End plate that hangs the left cylinder bank of a toy truck's mock engine on its front pivot. Datum: the bank's front face on the crank's axis; z up the bank, y across, depth forward.

The pivot is a fixed spigot, 9.6 mm across. The right bank hangs on the same spigot and needs the half of the depth beyond 2.2 mm. A fixed plate stands at 4.45 mm.

The bank is 13 mm wide and spans z 11.2 to 20.5. Two tenons on its face, 1.4 mm wide and 0.9 mm long, stand at y ±4.6 from z 11.2 to 13.8. In its V the bank stops against a chassis beam 6.62 mm from its middle plane. Folded flat, it stops on a chassis strut 6.62 mm from that plane on the outer side (-y), which stands at z 7.6 to 10.5 and from 2.05 mm of depth forward.

The bank folds 40° by hand and must click at both ends. The spigot has notches there, 0.39 mm deep with 20° flanks, directly opposite the bank. The bank's weight needs about 1 N mm. 60,000 a year.

Two banks share one spigot, so this plate's ring keeps to the first 2.0 mm of depth and leaves the rest to the other bank. Its bore is 9.8 mm, for 0.2 mm of play. Above the ring the plate is 4.25 mm thick, closes the bank's end and reaches 6.6 mm to each side, where it meets the beam in the V and the strut when flat.

Two mortises, 0.04 mm narrower than the tenons, press on the bank.

The click is moulded in. A straight finger lies under the spigot, rooted at the bank's outer side, and carries a nib of 1 mm radius. The nib is set 0.15 mm into its notch, so it stays loaded and takes up the ring's play. The hold is an estimated 14 to 20 N mm, well above the 1 N mm needed.

ABS bends far enough for this, and ring, finger and nib all draw along the crank's axis, so the mould needs no slides.

CAD program (CadQuery, mm):

```python
"""Front plate left. x runs back along the crank's axis, and the bank's front face is at x = -19.25."""

import math

import cadquery as cq

GRIP = 0.04
RUN = 0.2  # play of moulded journals, on the diameter
LEAD_IN = 0.3
NOSE_X = -23.7
BANK_X = -2.5
BANK_L = 33.5
BANK_Z0 = 11.2
BANK_Z1 = 20.5
TENON_Y, TENON_W, TENON_L, TENON_H = 4.6, 1.4, 0.9, 3
PLATE_W, PLATE_Z0, RING_R = 6.6, 8.5, 4.8
NOSE_PIVOT_D, NOSE_RING_R = 9.6, 6.3
BANK_NIB = 0.33
BANK_NIB_R = 1
BANK_FINGER_T = 1.5
BANK_FINGER_L = 5.8
BANK_PRELOAD = 0.15  # the nib is drawn so far into its notch, and takes up the ring's play
ENGINE_X0 = BANK_X - BANK_L / 2

BANK_NIB_CENTRE = NOSE_PIVOT_D / 2 - BANK_NIB + BANK_NIB_R
FRONT_PLATE_T = ENGINE_X0 - NOSE_X - RUN
LAP_GAP = 0.1  # each ring stops this short of the middle of the lap

# Sketches in y and z grow to the rear
face = cq.Plane.named("YZ", (ENGINE_X0 - FRONT_PLATE_T, 0, 0))
ring = cq.Plane.named("YZ", (ENGINE_X0, 0, 0))
width = FRONT_PLATE_T / 2 - LAP_GAP

top = -NOSE_PIVOT_D / 2 - RUN
root_y, foot, gap = BANK_FINGER_L + 1.9, top - BANK_FINGER_T, top + 1.1

plate = (
    cq.Workplane(face)
    .polyline([
        (PLATE_W - 1.5, PLATE_Z0), (PLATE_W, PLATE_Z0 + 1.5), (PLATE_W, BANK_Z1),
        (-PLATE_W, BANK_Z1), (-PLATE_W, PLATE_Z0 + 1.5), (-PLATE_W + 1.5, PLATE_Z0),
    ])
    .close()
    .extrude(FRONT_PLATE_T)
    .edges("|X").edges(">Z").fillet(0.8)
)
boss = cq.Workplane(face).center(0, BANK_Z1 - 3.3).circle(4.5).extrude(FRONT_PLATE_T / 2 + LAP_GAP)
window = (
    cq.Workplane(face)
    .polyline([(3.2, 11.2), (2.6, 14.8), (3.2, 18.4), (-3.2, 18.4), (-2.6, 14.8), (-3.2, 11.2)])
    .close()
    .extrude(2.9)
)
dots = (
    cq.Workplane(face)
    .pushPoints([(y, z) for y in (-4.9, 4.9) for z in (11.4, 18.8)])
    .circle(0.5)
    .extrude(0.8)
)
plate = plate.union(boss).cut(window).cut(dots)

# The ring, its neck and the lug that carries the finger
disc = cq.Workplane(ring).circle(NOSE_RING_R).extrude(-width)
neck = (
    cq.Workplane(ring)
    .polyline([
        (RING_R - 0.05, 0.5), (3.9, PLATE_Z0 + 2.5),
        (-3.9, PLATE_Z0 + 2.5), (-RING_R + 0.05, 0.5),
    ])
    .close()
    .extrude(-width)
)
lug = (
    cq.Workplane(ring)
    .polyline([(-3.9, PLATE_Z0), (-root_y, 2.5), (-root_y, foot), (-3.9, foot)])
    .close()
    .extrude(-width)
    .edges("|X").edges("<Y").edges("<Z").fillet(1.6)
)
plate = plate.union(disc).union(neck).union(lug)

# A hole with a lead-in
socket_r = (NOSE_PIVOT_D + RUN) / 2
socket_x = ENGINE_X0 - width
socket = (
    cq.Workplane("XY")
    .polyline([
        (socket_x, 0), (socket_x, socket_r + LEAD_IN / 2), (socket_x + LEAD_IN, socket_r),
        (ENGINE_X0, socket_r), (ENGINE_X0, 0),
    ])
    .close()
    .revolve(360, (0, 0, 0), (1, 0, 0))
)
mortise_h = TENON_H - 0.4
mortises = (
    cq.Workplane(ring)
    .pushPoints([(y, BANK_Z0 + mortise_h / 2) for y in (-TENON_Y, TENON_Y)])
    .rect(TENON_W - GRIP, mortise_h)
    .extrude(-TENON_L)
)
plate = plate.cut(socket).cut(mortises)

# Finger and nib
clearance = (
    cq.Workplane(ring)
    .polyline([
        (3.6, 0), (-3.6, 0), (-3.6, gap), (-BANK_FINGER_L, gap), (-BANK_FINGER_L, top),
        (-3.6, top), (-3.6, foot - 1), (NOSE_RING_R, foot - 1), (NOSE_RING_R, gap), (3.6, gap),
    ])
    .close()
    .extrude(-width)
    .edges("|X").edges("<Y").fillet(0.5)
)
finger = (
    cq.Workplane(ring)
    .polyline([(1.3, top), (-4, top), (-4, foot), (-3.5, foot), (1.3, top - 1.05)])
    .close()
    .extrude(-width)
)
nib_z = BANK_PRELOAD - BANK_NIB_CENTRE
nib_y = math.sqrt(BANK_NIB_R**2 - (top - 0.1 - nib_z) ** 2)
nib = (
    cq.Workplane(ring)
    .moveTo(-nib_y, top - 0.1)
    .threePointArc((0, nib_z + BANK_NIB_R), (nib_y, top - 0.1))
    .close()
    .extrude(-width)
)

result = plate.cut(clearance).union(finger).union(nib)
```
